Design the seal that grips one to three thermocouple wires where they enter a bottle cap. A steel ring presses it into a steel chamber. Heights are from the ring's lower end before tightening.

- Chamber: 7.8 mm bore down to -4.8, then narrowing at 45 degrees a side to a 4.4 mm opening.
- Ring: 7.7 mm outside, 5.5 mm bore, 4.3 mm long. Its lower end is hollowed at 25 degrees inside 7.2 mm. It advances up to 2.54 mm without turning.
- Above the ring is a nut's 2 mm thick end, with a 6.2 mm hole. Wires are fed in from there.
- Wires are 0.8 to 1.5 mm thick, in mixed sizes. Each must hold 5 N when pressed, and slide when released.
- A place never used stays closed, with no plug.
- Steam at 121 °C, 70% ethanol.
- Replaceable by the user; 2,000 a year.

Rubber keeps its volume, so pressing it in a closed chamber shuts it round the wires. Silicone stands the steam and springs back to release them.

Three 1.7 mm holes on a 2.7 mm circle pass 1.5 mm wires and leave 0.64 mm of rubber between them. The gaps round three 0.8 mm wires total about 32 mm³ over the 6 mm body. The ring sweeps 22.8 × 2.54 = 58 mm³, so there is travel in hand. The 5 N grip still needs a test.

A 0.3 mm skin closes each hole until a needle pricks it. A 5.4 mm nose passes up through ring and nut to 0.8 mm below the nut's top, and its holes open to 2.1 mm to catch a wire's end.

The piece is compression moulded, with pins from both sides meeting at the skins. The mould parts at the shoulder, which keeps flash off the taper.

The model, in build123d:

```python
"""Seal cone."""

from math import radians, tan
from build123d import *

CHAMBER_D, SEAT_ANGLE = 7.8, 45
NUT_ROOF = 2
FLANGE_T = 0.8
SLEEVE_L = 3.5
CUP_D, CUP_ANGLE = 7.2, 25  # the cupped end turns the rubber in toward the wires
NOSE_D, NOSE_RECESS = 5.4, 0.8
SEAL_L, SEAL_BAND = 6, 4.8
WIRES, WIRE_HOLE, WIRE_PCD = 3, 1.7, 2.7
ENTRY_D, ENTRY_ANGLE = 2.1, 40  # lead-in of each hole
SKIN_Z, SKIN_T = -0.5, 0.3  # a skin shuts each hole until it is pricked for a wire
CUP_SLOPE = tan(radians(CUP_ANGLE))
FOLLOWER_L = SLEEVE_L + FLANGE_T
NOSE_L = FOLLOWER_L + NUT_ROOF - NOSE_RECESS
SEAL_TIP_D = CHAMBER_D - 2 * (SEAL_L - SEAL_BAND) * tan(radians(SEAT_ANGLE))

nose_root = (NOSE_D / 2, (CUP_D - NOSE_D) / 2 * CUP_SLOPE)
with BuildPart() as seal:
    with BuildSketch(Plane.XZ):
        Polygon((0, -SEAL_L), (SEAL_TIP_D / 2, -SEAL_L), (CHAMBER_D / 2, -SEAL_BAND), (CHAMBER_D / 2, 0),
                (CUP_D / 2, 0), nose_root, (NOSE_D / 2, NOSE_L), (0, NOSE_L), align=None)
    revolve(axis=Axis.Z)
    # wire holes and their skins
    with Locations((0, 0, NOSE_L)), PolarLocations(WIRE_PCD / 2, WIRES):
        CounterSinkHole(WIRE_HOLE / 2, ENTRY_D / 2, counter_sink_angle=ENTRY_ANGLE)
    with Locations((0, 0, SKIN_Z)):
        Cylinder(NOSE_D / 2, SKIN_T)

result = seal.part
```
